- A finger recess in each side wall of a bench instrument, for nudging and steadying it. The machine is never lifted by it.
- The wall is 1 mm coated steel with a cut-out of 31.3 x 20.3 mm, corners R2.
- Datum is the wall's outer face: at most 2 mm may stand outside it, and 25 mm is free behind it.
- Fingertips pull with up to 20 N.
- It must close the cut-out, because splashes run down the wall.
- Indoor use, wiped clean.
- 1,000 a year.

A closed cup under a thin frame does both jobs: it gives the fingertips an edge and it leaves no hole for splashes. At 1,000 a year a small injection tool suits it, in ABS.

The cup is 31 x 20 mm, 0.15 mm clear of the cut-out each side, and reaches 16 mm behind the wall's outer face. Walls and floor are all 1.5 mm, so the part cools evenly, and 1° of draft inside and out lets it leave the tool. The pocket is 28 x 17 mm at the mouth.

The 49 x 28 mm frame stands 1.5 mm proud, with its outer edge rounded by 0.8 mm. It covers the cut edge and gives about 740 mm² for adhesive. At 20 N that is under 0.03 MPa, so the part needs no clips or screws.

CAD program (CadQuery, mm):

```python
"""Flush pull."""

import cadquery as cq

THICK = 1.5
PULL_FRAME = (49, 28)
PULL_BODY = (31, 20)
PULL_DEEP = 16
DRAFT = 1


def slab(z, size, radius, height, taper=0):
    """Rounded rectangle, extruded from the height z."""
    plan = cq.Sketch().rect(*size).vertices().fillet(radius)
    return cq.Workplane("XY", origin=(0, 0, z)).placeSketch(plan).extrude(height, taper=taper)


pull = slab(0, PULL_FRAME, 2, THICK).faces(">Z").edges().fillet(0.8)
body = slab(0, PULL_BODY, 2.5, -PULL_DEEP, taper=DRAFT)
pocket = (
    slab(THICK, (PULL_BODY[0] - 3, PULL_BODY[1] - 3), 1.2, -PULL_DEEP, taper=DRAFT)
    .faces("<Z")
    .edges()
    .fillet(0.6)
)

result = pull.union(body).cut(pocket)
```
